This is the case front of a generator controller, clamped in a door cut-out of 141 (x) x 186 (y) mm. Datum: cut-out centre, z rearward from the front plane; door face at z 11.
- Board 133.5 x 177.5, front face z 14.4. 2.9 mm screws at (±51.5, ±84), (-51.5, 0), (51.5, -20), (51.5, 36), (16, -42.5), (16, 64).
- Keypad 132.6 x 178.1 and window 50 x 78 seat at z 2.5. Window centre (-14, 0), view 38 x 70.
- Keys need 17 mm holes at x 40, y ±12, ±36, ±60, and 12 mm holes at (-14, 64) and 14 mm each way.
- Light pipes 2.8, heads 4.2 x 1: x 28 beside the six keys; y -54, x -26, -18, -10, -2.
- Seal 3.5 high: a foot 4.2 wide and 0.9 high, with two soft lips that fold against the door.
- End walls: clip slots 3.3 x 8.5, pairs 7.2 apart, at x ±26.5, z 21.
- Rear cover rests at z 20; its sills are at x ±40.5, y ±90.8, z 38. Over the +y end wall its port recess comes down to z 30.

A thumb pushes 100 N on the window. Flame class V-0. 20,000 a year.

The shell carries every other piece, so I mould it in one shot of ABS V0, with 1° of draft and a slide at each end for the clip slots and hooks.

The tray is 185 x 139.5 mm and passes the cut-out with 0.5 and 0.75 mm a side. The seal's groove is 2.5 mm deep, so 1 mm stands out, and the land beside it stops the squeeze at 29%.

The floor is 2.5 mm thick. Ribs 6.5 mm high run from wall to wall round the display opening and carry the thumb's push to the tray walls. The bosses are cored to 2.35 mm for thread-forming screws, and twelve ledges hold up the board's long edges.

Four latch arms rise from the end walls, which are cut down to z 26.5 there. That leaves 11.7 mm free to the hook. With a root of 1.5 mm and 0.7 mm of travel, the strain is 1.2%. The walls stand higher between the arms, where they enclose the clip slots.

CAD program (FreeCAD, mm):

```python
"""Front shell."""

import FreeCAD as App
import Part
from FreeCAD import Vector
from math import atan2, cos, radians, sin, sqrt, tan

DRAFT = 1
SLOPE = tan(radians(DRAFT))
PLAY = 0.2  # between moulded faces
SIDES = (-1, 1)
Z_AXIS = Vector(0, 0, 1)
LENGTH, WIDTH, DEPTH = 209, 166, 45
FLANGE_X, FLANGE_Z, FLANGE_T = -1.5, 11, 4  # in the door -x is up, and the flange reaches further above the tray than below it
EAR_X, EAR_Y, EAR_R = 78, 101.5, 11
WAIST_Y, BOW_Y, BLEND_R = 82, 60, 60
TRAY_W, TRAY_L, TRAY_R, RIM_Z, RIM_R, WALL = 139.5, 185, 5, 20, 0.5, 2.5  # for the 186 x 141 door cut-out
STEP_X, STEP_Z, CREST_X = 48.5, 26.5, 32.5  # stepped seam in the end walls
CREST_Z = {-1: 39.5, 1: 29}  # lower under the port recess
CLIP_X, CLIP_Z, CLIP_PITCH, CLIP_W, CLIP_H, CLIP_SINK = 26.5, 21, 7.2, 3.3, 8.5, 0.4  # slots for the four panel clips, which are packed loose
LATCH_X, LATCH_W, LATCH_T, BARB, SILL_Z, LATCH_TOP = 40.5, 7.4, 1.3, 0.7, 38, 41.1
RAMP_Z, RAMP_ANGLE = 38.7, 34  # the hook's ramp leads the cover in, and its tongue frees it there
LATCHES = [App.Placement(Vector(), App.Rotation(Z_AXIS, turn)) * App.Placement(Vector(s * LATCH_X, 0, 0), App.Rotation())
           for turn in (0, 180) for s in SIDES]
FASCIA_W, FASCIA_L, FASCIA_Z = 133, 178.5, 2.5  # recess for keypad and window
FLOOR_Z = FASCIA_Z + WALL
BRACE_X, BRACE_Y, BRACE_ANGLE, BRACE_T, BRACE_TOP = 22, 42.5, 15, 1.8, 11.5  # ribs behind the fascia, round the display
BOSS_X, BOSS_Y = 51.5, 84  # a screw at each end of every row of headers takes the pull of the plugs
BOSSES = [(i * BOSS_X, j * BOSS_Y) for i in SIDES for j in SIDES] + [(-BOSS_X, 0), (BOSS_X, -20), (BOSS_X, 36), (16, -BRACE_Y), (16, 64)]
BOSS_D = 6
PILOT_D = 2.35
LEDGE_PITCH, LEDGE_COUNT, LEDGE_REACH, RIB_T = 32, 6, 2.5, 1.5  # ribs under the terminal edges
GROOVE_INSET, GROOVE_W, GROOVE_DEPTH = 3.9, 3.8, 2.5
SILL_T = 1.2
BOARD_T = 1.6
BOARD_TOP = 16
BOARD_Z = BOARD_TOP - BOARD_T
WEB_W = 1.5
MODE_X, MODE_PITCH, MODE_D, MODE_LAMP_X = 40, 24, 14, 28
MENU_Y, MENU_PITCH, MENU_D = 64, 14, 9
STATUS_Y, STATUS_PITCH, LAMP_D, WELL_D = -54, 8, 3, 5.6
PIPE_HEAD_D = 4.2
PIPE_HEAD_H = 1
LCD_X = -14
VIEW_W = 38
VIEW_L = 70
WINDOW_W = 50
WINDOW_L = 78
WINDOW_R = 3
WINDOW_RIB = 1.2
WINDOW_PLAY = 0.3
MODE_YS = [MODE_PITCH * (2.5 - i) for i in range(6)]
KEYS = {name: (MODE_X, y, MODE_D) for name, y in zip(("stop", "manual", "auto", "start", "generator", "mains"), MODE_YS)}
KEYS |= {name: (LCD_X + i * MENU_PITCH, MENU_Y + j * MENU_PITCH, MENU_D)
         for name, i, j in (("up", -1, 0), ("left", 0, 1), ("set", 0, 0), ("right", 0, -1), ("down", 1, 0))}
LAMPS = [(MODE_LAMP_X, y) for y in MODE_YS] + [(LCD_X + STATUS_PITCH * (i - 1.5), STATUS_Y) for i in range(4)]


def end_y(z):
    """The drafted outer face of the end walls, which tray and cover share."""
    return TRAY_L / 2 - (z - FLANGE_Z) * SLOPE


def ramp_y(z):
    return end_y(SILL_Z) - SILL_T + BARB - (z - RAMP_Z) * tan(radians(RAMP_ANGLE))


def rounded_polygon(points, radii):
    """A closed wire with a radius, or 0, for each corner."""
    corners = []
    for i, (p, radius) in enumerate(zip(points, radii)):
        a = (points[i - 1] - p).normalize()
        b = (points[(i + 1) % len(points)] - p).normalize()
        if radius:
            half = a.getAngle(b) / 2
            reach = radius / tan(half)
            middle = p + (a + b).normalize() * (radius / sin(half) - radius)
            corners.append((p + a * reach, middle, p + b * reach))
        else:
            corners.append((p, None, p))
    edges = []
    for i, (start, middle, end) in enumerate(corners):
        edges.append(Part.LineSegment(corners[i - 1][2], start).toShape())
        if middle is not None:
            edges.append(Part.Arc(start, middle, end).toShape())
    return Part.Wire(edges)


def rounded_rectangle(width, length, radius, z):
    x, y = width / 2, length / 2
    return rounded_polygon([Vector(-x, -y, z), Vector(x, -y, z), Vector(x, y, z), Vector(-x, y, z)], [radius] * 4)


def block(width, length, radius, z, height, taper=0):
    """A block on the z axis, which narrows from z towards z + height."""
    base = rounded_rectangle(width, length, radius, z)
    if not taper:
        return Part.Face(base).extrude(Vector(0, 0, height))
    inset = abs(height) * tan(radians(taper))
    top = rounded_rectangle(width - 2 * inset, length - 2 * inset, max(radius - inset, 0), z + height)
    return Part.makeLoft([base, top], True, True)


def flange_outline(inset=0):
    flare = atan2(WIDTH / 2 - EAR_X, WAIST_Y - BOW_Y)
    lead = BLEND_R * tan(flare / 2)
    rise = LENGTH / 2 - EAR_Y
    bow_r = (EAR_X ** 2 + rise ** 2) / (2 * rise)
    bow_y = LENGTH / 2 - bow_r
    ear_x = EAR_X - EAR_R
    ear_y = bow_y + sqrt((bow_r - EAR_R) ** 2 - ear_x ** 2)
    # Centre, radius and angles of the arcs in one quarter; the waist is hollow
    arcs = [(WIDTH / 2 - BLEND_R, BOW_Y - lead, BLEND_R - inset, 0, flare),
            (EAR_X + BLEND_R, WAIST_Y + lead, -BLEND_R - inset, flare, 0),
            (ear_x, ear_y, EAR_R - inset, 0, atan2(ear_y - bow_y, ear_x))]
    quarter = [(x + r * cos(a), y + r * sin(a)) for x, y, r, first, last in arcs for a in (first, (first + last) / 2, last)]
    half = [(x, -y) for x, y in reversed(quarter)] + quarter
    edges = []
    for s in (1, -1):
        points = [Vector(FLANGE_X + s * x, s * y, 0) for x, y in half]
        for i in range(0, len(points), 3):
            if i:
                edges.append(Part.LineSegment(points[i - 1], points[i]).toShape())
            edges.append(Part.Arc(*points[i:i + 3]).toShape())
        across = Vector(FLANGE_X - s * half[0][0], -s * half[0][1], 0)
        edges.append(Part.Arc(points[-1], Vector(FLANGE_X, s * (LENGTH / 2 - inset), 0), across).toShape())
    return Part.Face(Part.Wire(edges))


def seam_outline(end, gap=0):
    """What stands above the rim in one end wall of the tray."""
    half = [(STEP_X + 4, RIM_Z - 1), (STEP_X + 4, RIM_Z), (STEP_X + 0.3 + gap, RIM_Z), (STEP_X - 0.3 + gap, STEP_Z + gap),
            (CREST_X + 0.3 + gap, STEP_Z + gap), (CREST_X - 0.5 + gap, CREST_Z[end] + gap)]
    radii = [0, 0] + ([2, 2, 2.5, 3.5] if end < 0 else [2, 2, 1, 1])
    points = [Vector(x, 0, z) for x, z in half] + [Vector(-x, 0, z) for x, z in reversed(half)]
    return Part.Face(rounded_polygon(points, radii + radii[::-1]))


def window_block(more=0):
    return block(WINDOW_W + 2 * more, WINDOW_L + 2 * more, WINDOW_R + more, 0, FASCIA_Z).translated(Vector(LCD_X, 0, 0))


def latch_arm():
    """A spring arm on the end wall, with a ramp above its hook."""
    sill = end_y(SILL_Z) - SILL_T
    face, back, hook = sill - 0.1, sill - 0.1 - LATCH_T, SILL_Z + PLAY
    profile = [(back - 0.35, FLOOR_Z), (face + 0.35, FLOOR_Z), (face, hook), (sill + BARB, hook),
               (sill + BARB, RAMP_Z), (ramp_y(LATCH_TOP), LATCH_TOP), (back + 0.05, LATCH_TOP)]
    points = [Vector(-LATCH_W, y, z) for y, z in profile]
    arm = Part.Face(Part.makePolygon(points + points[:1])).extrude(Vector(2 * LATCH_W, 0, 0))
    foot = (LATCH_W + 0.8) / 2
    tip = foot - (LATCH_TOP - FLOOR_Z) * tan(radians(0.6))
    points = [Vector(-foot, 0, FLOOR_Z), Vector(foot, 0, FLOOR_Z), Vector(tip, 0, LATCH_TOP), Vector(-tip, 0, LATCH_TOP)]
    return arm.common(Part.Face(Part.makePolygon(points + points[:1])).extrude(Vector(0, LENGTH, 0)))


# Flange with the gasket's groove
flange_bottom = FLANGE_Z - FLANGE_T
shell = flange_outline().translated(Vector(0, 0, flange_bottom)).extrude(Vector(0, 0, FLANGE_T))
shell = shell.makeFillet(2, [e for e in shell.Edges if e.CenterOfMass.z < flange_bottom + 0.01])
shell = shell.makeFillet(1, [e for e in shell.Edges if e.CenterOfMass.z > FLANGE_Z - 0.01])
groove_outer, groove_inner = [
    flange_outline(inset).translated(Vector(0, 0, FLANGE_Z - GROOVE_DEPTH)).extrude(Vector(0, 0, GROOVE_DEPTH))
    for inset in (GROOVE_INSET - GROOVE_W / 2, GROOVE_INSET + GROOVE_W / 2)]
shell = shell.cut(groove_outer.cut(groove_inner))

# Raised front
front = block(TRAY_W, TRAY_L, TRAY_R, flange_bottom, -flange_bottom, 8)
front = front.makeFillet(1.5, [e for e in front.Edges if e.CenterOfMass.z < 0.01])
shell = shell.fuse(front).removeSplitter()

# Tray, cut down to the rim beside the stepped end walls
shell = shell.fuse(block(TRAY_W, TRAY_L, TRAY_R, FLANGE_Z, DEPTH - FLANGE_Z, DRAFT)).removeSplitter()
above_rim = Part.makeBox(WIDTH, 2 * LENGTH, DEPTH, Vector(-WIDTH / 2, -LENGTH, RIM_Z))
for end in SIDES:
    above_rim = above_rim.cut(seam_outline(end).extrude(Vector(0, end * LENGTH, 0)))
shell = shell.cut(above_rim)
top_wall = WALL - (DEPTH - FLANGE_Z) * SLOPE
cavity = block(TRAY_W - 2 * top_wall, TRAY_L - 2 * top_wall, TRAY_R - top_wall, DEPTH, FLOOR_Z - DEPTH, DRAFT)
cavity = cavity.makeFillet(1, [e for e in cavity.Edges if e.CenterOfMass.z < FLOOR_Z + 0.01])
shell = shell.cut(cavity).removeSplitter()
rim = [e for e in shell.Edges if e.CenterOfMass.z > RIM_Z - 0.1]
shell = shell.makeFillet(RIM_R, [e for e in rim if abs(e.CenterOfMass.y) > end_y(e.CenterOfMass.z) - 0.1])
arm = latch_arm()
shell = shell.multiFuse([arm.transformed(place.toMatrix()) for place in LATCHES]).removeSplitter()
slots = []
for i in SIDES:
    for j in SIDES:
        x = i * CLIP_X + j * CLIP_PITCH / 2
        slots.append(Part.makeBox(CLIP_W, 2 * LENGTH, CLIP_H, Vector(x - CLIP_W / 2, -LENGTH, CLIP_Z - CLIP_H / 2)))
shell = shell.cut(slots)
sinks = [Part.makeBox(CLIP_PITCH, 2 * CLIP_SINK, CLIP_H,
                      Vector(i * CLIP_X - CLIP_PITCH / 2, j * end_y(CLIP_Z) - CLIP_SINK, CLIP_Z - CLIP_H / 2))
         for i in SIDES for j in SIDES]  # the bar between two slots is sunk
shell = shell.cut(sinks).removeSplitter()

# Ribs from wall to wall carry a push on the window
reach_x, reach_y = (TRAY_W - WALL) / 2 - 0.5, (TRAY_L - WALL) / 2 - 0.5
braces = [(BRACE_X, -reach_y, 90, 2 * reach_y), (-BOSS_X, -BRACE_Y, 90, 2 * BRACE_Y), (BRACE_X, 0, 0, reach_x - BRACE_X),
          (-reach_x, 0, 0, reach_x - BOSS_X)]
for s in SIDES:
    braces += [(-reach_x, s * BRACE_Y, 0, reach_x + BRACE_X),
               (BRACE_X, s * BRACE_Y, s * BRACE_ANGLE, (reach_x - BRACE_X) / cos(radians(BRACE_ANGLE)))]
for x, y, angle, length in braces:
    brace = block(length, BRACE_T, 0, FLOOR_Z, BRACE_TOP - FLOOR_Z, DRAFT).translated(Vector(length / 2, 0, 0))
    place = App.Placement(Vector(x, y, 0), App.Rotation(Z_AXIS, angle))
    shell = shell.fuse(brace.transformed(place.toMatrix())).removeSplitter()

# Bosses and ledges under the board, wells for the light pipes
board_h = BOARD_Z - FLOOR_Z
boss_r = BOSS_D / 2 + 0.2
supports = [Part.makeCone(boss_r, boss_r - board_h * SLOPE, board_h, Vector(x, y, FLOOR_Z)) for x, y in BOSSES]
ledge = block(LEDGE_REACH + 1, RIB_T, 0, FLOOR_Z, board_h, DRAFT)
for s in SIDES:
    for i in range(LEDGE_COUNT):
        supports.append(ledge.translated(Vector(s * (TRAY_W - 2 * WALL - LEDGE_REACH + 1) / 2,
                                                LEDGE_PITCH * (i - (LEDGE_COUNT - 1) / 2), 0)))
shell = shell.multiFuse(supports).removeSplitter()
pilot_r = PILOT_D / 2
shell = shell.cut([Part.makeCone(pilot_r - board_h * tan(radians(DRAFT / 2)), pilot_r, board_h, Vector(x, y, FLOOR_Z))
                   for x, y in BOSSES])
well_h = BRACE_TOP - FLOOR_Z
shell = shell.multiFuse([Part.makeCone(WELL_D / 2, WELL_D / 2 - well_h * SLOPE, well_h, Vector(x, y, FLOOR_Z))
                         for x, y in LAMPS]).removeSplitter()
shell = shell.cut([Part.makeCone(LAMP_D / 2, LAMP_D / 2 + 0.1, well_h, Vector(x, y, FLOOR_Z)) for x, y in LAMPS])

# Seats of keypad, window and light pipes, openings for display, keys and lamps
keypad_seat = block(FASCIA_W, FASCIA_L, 2, 0, FASCIA_Z).cut(window_block(WINDOW_PLAY + WINDOW_RIB))
shell = shell.cut([keypad_seat, window_block(WINDOW_PLAY)])
shell = shell.cut([Part.makeCylinder((PIPE_HEAD_D + PLAY) / 2, PIPE_HEAD_H, Vector(x, y, FASCIA_Z)) for x, y in LAMPS])
openings = [block(VIEW_W, VIEW_L, 1, 0, FLOOR_Z).translated(Vector(LCD_X, 0, 0))]
openings += [Part.makeCylinder(d / 2 + WEB_W, FLOOR_Z, Vector(x, y, 0)) for x, y, d in KEYS.values()]
openings += [Part.makeCylinder(LAMP_D / 2, FLOOR_Z, Vector(x, y, 0)) for x, y in LAMPS]
shell = shell.cut(openings)

result = shell.removeSplitter()
Part.show(result)
```
